Designed for a twist-lock plug, this contact carries 30 A continuously from the socket to one stranded core and shares a 133 N pull. Taking the plug's face and axis as datum, it must be 1.8 mm thick on a 25 mm circle and stand out 20.5 mm, with a head 38 degrees wide, a neck 28 degrees wide up to 9 mm that is flush with the head on the clockwise edge, facing it, and a 3 mm detent hole at 14 mm on the head's middle. Behind the face it passes a 3 mm insulating wall, and its flat end, no further back than 26.5 mm, takes a 4.83 mm radial screw at 18.5 mm and a 13.6 × 15 mm clamp plate on the inside, which needs 7.2 mm of room there and must stay 5.5 mm off the axis; the yearly need is 200,000.

Continuous current decides the material and the sections. C260 brass conducts well enough and can be blanked and formed from 1.8 mm strip. The tightest place is across the detent hole: (8.3 − 3) × 1.8 = 9.5 mm², or 3.2 A/mm².

The head overhangs the neck by 10 degrees on one edge only, and that is the hook. Behind the wall a shoulder 62 degrees wide overlaps the root by 12 degrees a side and takes the pull.

From there a waist 6 mm wide leads to the flat tail and sets it 1.5 mm outward, so the open clamp plate stays 5.9 mm from the axis. The tail is 16 mm square with a 5.2 mm screw hole. Head corners are rounded to 1 mm and the tip is bevelled, to lead into the socket.

The model, in FreeCAD:

```python
"""Narrow blade."""

from math import cos, radians, sin
import FreeCAD as App
import Part
from FreeCAD import Vector

PLAY = 0.2
BLADE_CIRCLE, BLADE_T = 25, 1.8
BLADE_IN, BLADE_OUT = (BLADE_CIRCLE - BLADE_T) / 2, (BLADE_CIRCLE + BLADE_T) / 2
NARROW_ARC = 38
NECK_ARC = 28
NARROW_NECK_AT = (NECK_ARC - NARROW_ARC) / 2  # one hook; the other blades have two
TIP_BEVEL, CORNER_R, DETENT_D = 0.4, 1, 3
LINE_LENGTH = 20.5
HOOK_Z = 9
DETENT_Z = 14
SHOULDER_ARC = 62
SHOULDER_Z = -6
WAIST_W, TAIL_W, TAIL_Z, TAIL_END, TAIL_HOLE = 6, 16, -10.5, -26.5, 5.2
JOGGLE = 1.5  # the waist sets the tail outward, to make room for the clamp plate
TAIL_IN = BLADE_IN + JOGGLE
FACE_T = 3
TERMINAL_Z = -18.5


def polar(radius, angle, z):
    return Vector(radius * cos(radians(angle)), radius * sin(radians(angle)), z)


def sector(z, arc):
    start, end = -arc / 2, arc / 2
    in_start, in_end = polar(BLADE_IN, start, z), polar(BLADE_IN, end, z)
    out_start, out_end = polar(BLADE_OUT, start, z), polar(BLADE_OUT, end, z)
    return Part.Wire([
        Part.LineSegment(in_start, out_start).toShape(),
        Part.Arc(out_start, polar(BLADE_OUT, 0, z), out_end).toShape(),
        Part.LineSegment(out_end, in_end).toShape(),
        Part.Arc(in_end, polar(BLADE_IN, 0, z), in_start).toShape(),
    ])


def wedge(bottom, top, start, end):
    """Triangular prism from the axis to well outside the blade."""
    axis = Vector(0, 0, bottom)
    reach = 2 * BLADE_OUT
    outline = Part.makePolygon(
        [axis, polar(reach, start, bottom), polar(reach, end, bottom), axis]
    )
    return Part.Face(outline).extrude(Vector(0, 0, top - bottom))


# full-width blank, narrowed above the shoulder and notched under the hook
blade = Part.Face(sector(SHOULDER_Z, SHOULDER_ARC)).extrude(
    Vector(0, 0, LINE_LENGTH - SHOULDER_Z)
)
blade = blade.cut(wedge(-FACE_T, LINE_LENGTH, NARROW_ARC / 2, SHOULDER_ARC))
blade = blade.cut(wedge(-FACE_T, LINE_LENGTH, -SHOULDER_ARC, -NARROW_ARC / 2))
blade = blade.cut(wedge(0, HOOK_Z, NARROW_NECK_AT + NECK_ARC / 2, SHOULDER_ARC))

tip_arcs = [
    e for e in blade.Edges
    if isinstance(e.Curve, Part.Circle) and e.CenterOfMass.z > LINE_LENGTH - 0.01
]
blade = blade.makeChamfer(TIP_BEVEL, tip_arcs)

# head corners: both at the tip and the one under the hook
corners = [
    e for e in blade.Edges
    if isinstance(e.Curve, Part.Line)
    and abs(e.tangentAt(e.FirstParameter).z) < 1e-6
    and e.CenterOfMass.z > HOOK_Z / 2
    and abs(e.CenterOfMass.y) > WAIST_W / 2 + PLAY
]
blade = blade.makeFillet(CORNER_R, corners)

waist_end = Part.makePolygon([
    Vector(TAIL_IN, -WAIST_W / 2, TAIL_Z),
    Vector(TAIL_IN + BLADE_T, -WAIST_W / 2, TAIL_Z),
    Vector(TAIL_IN + BLADE_T, WAIST_W / 2, TAIL_Z),
    Vector(TAIL_IN, WAIST_W / 2, TAIL_Z),
    Vector(TAIL_IN, -WAIST_W / 2, TAIL_Z),
])
waist = Part.makeLoft([sector(SHOULDER_Z, NECK_ARC), waist_end], True, True)

tail = Part.makeBox(
    BLADE_T, TAIL_W, TAIL_Z - TAIL_END, Vector(TAIL_IN, -TAIL_W / 2, TAIL_END)
)
tail = tail.makeFillet(
    CORNER_R,
    [e for e in tail.Edges if abs(e.tangentAt(e.FirstParameter).x) > 0.99],
)

detent = Part.makeCylinder(
    DETENT_D / 2, BLADE_CIRCLE, Vector(0, 0, DETENT_Z), Vector(1, 0, 0)
)
terminal = Part.makeCylinder(
    TAIL_HOLE / 2, BLADE_CIRCLE, Vector(0, 0, TERMINAL_Z), Vector(1, 0, 0)
)

result = blade.fuse(waist).fuse(tail).cut(detent).cut(terminal)
Part.show(result)
```
